This block closes the tail of a drone's fuselage. It carries the pusher motor and seats the detachable stabiliser.

Datum: motor axis at the shell's rear end; y forward, z up.
- Shell: 1.2 mm wall, outside 54 × 54 mm at y = 0 and 58 wide by 60 high at y = 120, where it runs from z = -35 to 25. Its top is cut away above z = 19.
- Motor mount: four 3.4 mm holes on a 38 mm square. Three 4 mm phase leads enter 16.5 mm from the axis. The motor's four M4 screw heads, 7 mm across, stand 4 mm forward of the mount on a 30 mm circle.
- Stabiliser: symmetrical section, 126 chord, 12% thick, nose at y = 126, chord plane at z = 30. M4 bolts at y = 109 and 30 pass through 9 mm bushes, which end at z = 19.5.
- A loose 16 × 7 mm plug passes up at y = 75. The rudder's lead goes down at y = 102.

Loads: 73 N of forward thrust, 1.9 N m of motor torque, and 32 N up or down on the stabiliser. Outdoor use, 120 a year.

One piece has to match the shell inside, the stabiliser above and a flat motor face behind. Machining that would take many set-ups, so I print it in nylon and bond it in.

The body is a 1.6 mm shell with an 8 mm firewall. The firewall stands 0.3 mm proud of the fuselage, so the motor mount bears on the block and not on the thin skin. Thrust presses that joint together. Four 4 mm bores, 6.5 mm deep, take M3 inserts. The 39 mm opening clears the phase leads and the motor's screw heads by 1 mm.

On top is a 36 mm wide saddle cut to the stabiliser's underside. Two 10 mm bosses hold M4 inserts, with their tops at z = 19.4. The bushes stop 0.1 mm above them, so the bolts pull the stabiliser down on the saddle first. The plug's opening has 1.5 mm of play all round, because the plug hangs on a loose lead. A 10 mm hole lets the rudder's lead through.

CAD program (CadQuery, mm):

```python
"""Tail block. The firewall, and the saddle that the stabiliser's bolts pull its painted skin down on.

The origin is the drone's, on the floor under the middle of its rotors: the brief's datum lies at y = -720, z = 219 here."""

import math
import cadquery as cq

BOND, PAINT_T = 0.15, 0.08  # glue line; primer and paint
SKIRT = 3  # a formed shell's tool reaches this far past the parting
DRAFT = 3
HULL_WALL = 1.2
NOSE_Y, TAIL_Y = 446, -720
HULL_ROWS = ((400, 135, 233, 48, 2.2), (330, 111, 256, 68, 2.4), (220, 97, 271, 78, 2.4), (100, 91, 277, 80, 2.4), (-20, 89, 276, 79, 2.4), (-130, 101, 269, 72, 2.4),
             (-240, 128, 260, 59, 2.4), (-350, 153, 251, 46, 2.4), (-470, 170, 245, 36, 2.6), (-600, 184, 244, 29, 3.3), (TAIL_Y, 192, 246, 27, 4.5), (-740, 193, 246, 27, 4.5))
SADDLE_Y = -598
SADDLE_HALF = 18
TAIL_SIDE = ((0, 0), (0.5, 1.25), (2, 2.4), (5, 3.55), (10, 4.7), (18, 5.6), (30, 6), (42, 5.8), (55, 4.95))
TAIL_PLUG = (16, 7, 7)
BUSH_D = 9
STAB_Z, STAB_NOSE, STAB_CHORD = 249, -594, 126
STAB_PLUG_Y = -645
STAB_BOLTS = ((-611, 256), (-690, 253.5))  # y and the height of the head's seat
STAB_SEAT, STAB_PLUG_Z, PLUG_PLAY = 238.4, 240.5, 1.5  # the top of the saddle's inserts; a plug on a loose lead has room all round
PUSHER_Z = 219
CROSS_PITCH = 38
FIREWALL_T = 8
FIREWALL_OPENING = 39
FIREWALL_PROUD = 0.3
TAIL_BLOCK_Y = -590


def tan(degrees):
    return math.tan(math.radians(degrees))


def solve(f, a, b):
    """Where f changes its sign between a and b."""
    rising = f(a) < 0
    for _ in range(32):
        mid = (a + b) / 2
        a, b = (mid, b) if (f(mid) < 0) == rising else (a, mid)
    return mid


def smooth(xs, vs, x):
    """The value at x of a fair curve through the points, which never overshoots them."""
    hs = [b - a for a, b in zip(xs, xs[1:])]
    rates = [(b - a) / h for a, b, h in zip(vs, vs[1:], hs)]
    slopes = [rates[0], *(3 * (g + h) / ((2 * h + g) / p + (h + 2 * g) / q) if p * q > 0 else 0 for p, q, g, h in zip(rates, rates[1:], hs, hs[1:])), rates[-1]]
    k = min(max(sum(v <= x for v in xs) - 1, 0), len(hs) - 1)
    t, h = (x - xs[k]) / hs[k], hs[k]
    return (1 + 2 * t) * (1 - t) ** 2 * vs[k] + t * (1 - t) ** 2 * h * slopes[k] + t * t * (3 - 2 * t) * vs[k + 1] + t * t * (t - 1) * h * slopes[k + 1]


def station(y, depth):
    """Both edges along the parting, height over the parting and fullness at y, depth under the paint."""
    rows = [(v, lo + depth, hi - depth, high - depth, n) for v, lo, hi, high, n in HULL_ROWS]
    along = lambda v: math.sqrt(NOSE_Y - depth - v)
    return [smooth([along(r[0]) for r in rows], [r[k] for r in rows], along(y)) for k in range(1, 5)]


def hull_section(y, depth):
    """The fuselage's whole cross-section."""
    lo, hi, high, n = station(y, depth)

    def point(turn):
        """The point at y, depth under the paint; turn runs from 0 at one edge to 180 at the other."""
        c, s = math.cos(math.radians(turn)), abs(math.sin(math.radians(turn)))
        r = (abs(c) ** n + s ** n) ** (-1 / n)
        rise = (high + SKIRT) * r * s
        return cq.Vector(rise - SKIRT, y, (lo + hi) / 2 + ((hi - lo) / 2 - rise * tan(DRAFT / 2)) * r * c)

    start = solve(lambda t: point(t).x, 0, 90)
    step = (180 - 2 * start) / 20
    points = [point(start + step * k) for k in range(21)]
    ways = [(point(t + step / 100) - point(t)) * 100 for t in (start, 180 - start - step / 100)]
    half = cq.Edge.makeSpline(points, tangents=ways, parameters=list(range(21)), scale=False)
    return cq.Wire.assembleEdges([half, half.mirror("YZ")])


def hull_core(y0, y1, depth):
    return cq.Workplane(obj=cq.Solid.makeLoft([hull_section(y0 + (y1 - y0) * k / 5, depth) for k in range(6)]))


def stab_underside():
    """The stabiliser's middle section below its chord, right across the saddle."""
    points = [(STAB_NOSE - s * STAB_CHORD / 100, -h * STAB_CHORD / 100) for s, h in TAIL_SIDE]
    runs = [0]
    for a, b in zip(points, points[1:]):
        runs.append(runs[-1] + math.dist(a, b))
    tail = (STAB_NOSE - STAB_CHORD, 0)
    end = cq.Vector(tail[0] - points[-1][0], tail[1] - points[-1][1]).normalized()
    return (
        cq.Workplane("YZ", origin=(0, 0, STAB_Z - PAINT_T))
        .spline(points, tangents=[cq.Vector(0, -1), end], parameters=runs, scale=False)
        .lineTo(*tail)
        .close()
        .extrude(40, both=True)
    )


def plug_outline(size, grow=0):
    """Two corners are cut off, so that the halves mate one way only."""
    a, b, c = size[0] / 2 + grow, size[1] / 2 + grow, size[1] / 5
    return [(-a, -b), (a - c, -b), (a, c - b), (a, b - c), (a - c, b), (-a, b)]


INSIDE = HULL_WALL + BOND
FIREWALL_Y = TAIL_Y - FIREWALL_PROUD
RUDDER_LEAD_Y = -618

body = hull_core(TAIL_BLOCK_Y, FIREWALL_Y, INSIDE).cut(hull_core(TAIL_BLOCK_Y + 1, FIREWALL_Y + FIREWALL_T, INSIDE + 1.6))

saddle_back, saddle_front = FIREWALL_Y + 2, SADDLE_Y - 6
saddle = (
    cq.Workplane("XY", origin=(0, (saddle_back + saddle_front) / 2, STAB_Z - 1))
    .rect(2 * SADDLE_HALF, saddle_front - saddle_back)
    .extrude(STAB_SEAT - STAB_Z - 3)
)
body = body.union(saddle).cut(stab_underside())

bolts = [(0, y) for y, _ in STAB_BOLTS]
seats = cq.Workplane("XY", origin=(0, 0, STAB_SEAT))
body = (
    body.union(seats.pushPoints(bolts).circle(5).extrude(-10))
    .cut(seats.pushPoints(bolts).circle(BUSH_D / 2 + BOND).extrude(15))
    .cut(seats.pushPoints(bolts).circle(2.5).extrude(-12))
)

plug = (
    cq.Workplane(cq.Plane(origin=(0, STAB_PLUG_Y, STAB_PLUG_Z - 12), xDir=(0, 1, 0), normal=(0, 0, 1)))
    .polyline(plug_outline(TAIL_PLUG, PLUG_PLAY))
    .close()
    .extrude(24)
)
body = body.cut(plug)

firewall = cq.Workplane("XZ", origin=(0, FIREWALL_Y, PUSHER_Z))
body = (
    body.cut(firewall.circle(FIREWALL_OPENING / 2).extrude(-(FIREWALL_T + 1)))
    .cut(firewall.rarray(CROSS_PITCH, CROSS_PITCH, 2, 2).circle(2).extrude(-6.5))
    .cut(cq.Workplane("XY", origin=(0, RUDDER_LEAD_Y, PUSHER_Z)).circle(5).extrude(-50))
)

result = body
```
